The cable bundle of a robot, 46 mm thick, loops from the turret over to the arm and needs a firm hold part of the way, out beyond the turret's side.

Coordinates are on the turret's machined shelf, z upward:
- Two M8 threads at (-24, 17) and (-24, -15).
- The shelf ends at y = -31; beyond it there is air.
- A stop post, 38 mm across, stands at (25, 0) and must stay free.
- The bundle lies along x. Its saddle sits on an upright face at y = -116 that looks outward, centred at x = 28, z = 58. Two M6 screws hold the saddle, 36 mm above and below its centre, and it is 26 mm wide.
- The bundle may tug with about 100 N as the arm swings.

Indoors, 1,200 a year.

The saddle stands 85 mm beyond the shelf's edge, so this is a cantilever with an upright face at its end. One piece of 6.35 mm S235, laser-cut and bent once, gives both. The foot is 50 mm wide, and 100 N at the bundle's centre, 108 mm out, bends it with about 32 MPa at the shelf's edge.

The post decides the shape. The foot stops at x = 2, which leaves 4 mm to the post, but the saddle has to sit at x = 28. So the upright part widens into a flag that reaches x = 46, past the post on its outer side. The flag begins 15 mm up, above the bend, so that the bend line keeps the foot's width.

The saddle's two M6 holes are tapped in the sheet itself, about six turns each. The flag's corners are rounded to 8 mm, since a cable bundle passes close by.

The part in FreeCAD (millimetres):

```python
"""Turret bracket."""

import FreeCAD as App
import Part
from FreeCAD import Vector

CLEAR = {3: 3.4, 4: 4.5, 5: 5.5, 6: 6.6, 8: 9, 10: 11, 12: 13.5, 16: 17.5, 20: 22}

BUNDLE = 46


def saddle_spots(d):
    return [(-d / 2 - 13, 0), (d / 2 + 13, 0)]


BRACKET_SPOTS = [(-24, 17), (-24, -15)]
BRACKET_SHEET, BRACKET_BEND, BRACKET_REACH, BRACKET_SADDLE_AT = 6.35, 6.5, 116, (28, 58)
BRACKET_FOOT = (-48, 2, 33)  # its two edges in x, and its end in y
BRACKET_FLAG = (BRACKET_FOOT[0], 46, 15, 104)

t, (x0, x1, end) = BRACKET_SHEET, BRACKET_FOOT

angle = [(-BRACKET_REACH, 0), (end, 0), (end, t), (t - BRACKET_REACH, t), (t - BRACKET_REACH, 30), (-BRACKET_REACH, 30)]
profile = Part.makePolygon([Vector(x0, y, z) for y, z in [*angle, angle[0]]])
bracket = Part.Face(profile).extrude(Vector(x1 - x0, 0, 0))
for (y, z), radius in (((t - BRACKET_REACH, t), BRACKET_BEND), ((-BRACKET_REACH, 0), BRACKET_BEND + t)):
    middle = Vector((x0 + x1) / 2, y, z)
    bracket = bracket.makeFillet(radius, [e for e in bracket.Edges if e.CenterOfMass.distanceToPoint(middle) < 0.001])

left, right, low, high = BRACKET_FLAG
flag = Part.makeBox(right - left, t, high - low, Vector(left, -BRACKET_REACH, low))
flag = flag.makeFillet(8, [e for e in flag.Edges if abs(e.Length - t) < 0.001])
bracket = bracket.fuse(flag).removeSplitter()

holes = [Part.makeCylinder(CLEAR[8] / 2, t, Vector(x, y, 0)) for x, y in BRACKET_SPOTS]

# saddle threads
saddle_x, saddle_z = BRACKET_SADDLE_AT
for u, v in saddle_spots(BUNDLE):
    holes.append(Part.makeCylinder(6 / 2, t, Vector(saddle_x - v, -BRACKET_REACH, saddle_z + u), Vector(0, 1, 0)))

result = bracket.cut(holes)
Part.show(result)
```
